An M16 bulkhead socket for a 300 V tether needs a mount low in the stern of our underwater vehicle. Volume: 60 a year.

Heights are from the frame's lower edge, widths from the centre line, in mm. The socket's axis runs fore and aft at height 65. It has a 27 flange on the aft side and a 24 long threaded stem. That stem must also take an 8 thick nut, 24 across flats, and at least 12 of a potting shell. The mount stands on the aft edge of a 12 thick plastic plate, which lies between heights 7 and 19 and has pilot holes for 3.5 screws at ±8 and ±24, height 13.

The tether's pull is taken elsewhere. What remains is the crew's hand on the plug, up to 100 N along the axis in either direction. Salt water; fingers work close to its edges.

The stem leaves at most 24 - 8 - 12 = 4 mm for the mount, so I take a flat 3 mm plate. Laser-cut 316 stands salt water and needs no bend, because socket and plate edge face the same way.

Unplugging bends it at the row of screws, 52 mm below the socket. With four 3.8 mm holes in a 64 mm width, the stress is 100 × 52/(49 × 3²/6) = 71 MPa, well under the steel's proof stress of about 200.

The foot spans the four screws with 8 mm beyond the outer ones. Above the plastic plate the sides taper toward the top, as the load's lever shrinks; at the socket some 44 mm of width is left, enough for flange and nut. The top ends 18 mm over the socket's axis. Its corners are rounded to 16 mm and the lower ones to 3 and 6 mm, for the fingers. That rounds the outline only: the laser leaves sharp edges along both faces, which can cut a hand at the plug. So after cutting, these edges are rounded to 0.5 mm along the whole outline. The socket's hole is 16.3 mm.

The part in build123d (millimetres):

```python
"""Socket bracket."""

from build123d import *

SHEET = 12
SMALL_CLEAR = 3.8
ROW_PITCH = 22.5
ROW_COUNT = 15
LOW_ROW = [(52 + k * ROW_PITCH, 13) for k in range(ROW_COUNT)]
FOOT_Z = LOW_ROW[0][1] - SHEET / 2
SOCKET_Z, SOCKET_SHEET, SOCKET_SCREWS = 65, 3, (-24, -8, 8, 24)
SOCKET_M = 16
SOCKET_EDGE = 0.5  # radius of the outline's edges along both faces, for the fingers


def round_off(sketch, radius, *points):
    fillet([sketch.vertices().sort_by_distance((*p, 0))[0] for p in points], radius)


def outline(*corners):
    """A face through (x, y) corners; a third value rounds the corner."""
    with BuildSketch() as face:
        Polygon(*[c[:2] for c in corners], align=None)
        for x, y, r in (c for c in corners if len(c) > 2):
            round_off(face, r, (x, y))
    return face.sketch


def both(corners):
    """The corners of one side, followed by their mirror images in x."""
    return [*corners, *((-x, *rest) for x, *rest in corners[::-1])]


def rims(part):
    """The edges of the top and bottom faces."""
    levels = part.edges().filter_by(Plane.XY).group_by(Axis.Z)
    return levels[0] + levels[-1]


def through(d, points):
    with Locations(*[tuple(p[:2]) for p in points]):
        Hole(d / 2)


with BuildPart() as bracket:
    with BuildSketch() as face:
        add(outline(*both([(32, FOOT_Z - 1, 3), (32, FOOT_Z + SHEET + 4, 6), (18, SOCKET_Z + 18, 16)])))
    extrude(face.sketch, SOCKET_SHEET)
    fillet(rims(bracket), SOCKET_EDGE)  # after laser cutting
    through(SOCKET_M + 0.3, [(0, SOCKET_Z)])  # M16 bulkhead socket
    through(SMALL_CLEAR, [(y, FOOT_Z + SHEET / 2) for y in SOCKET_SCREWS])

result = bracket.part
```
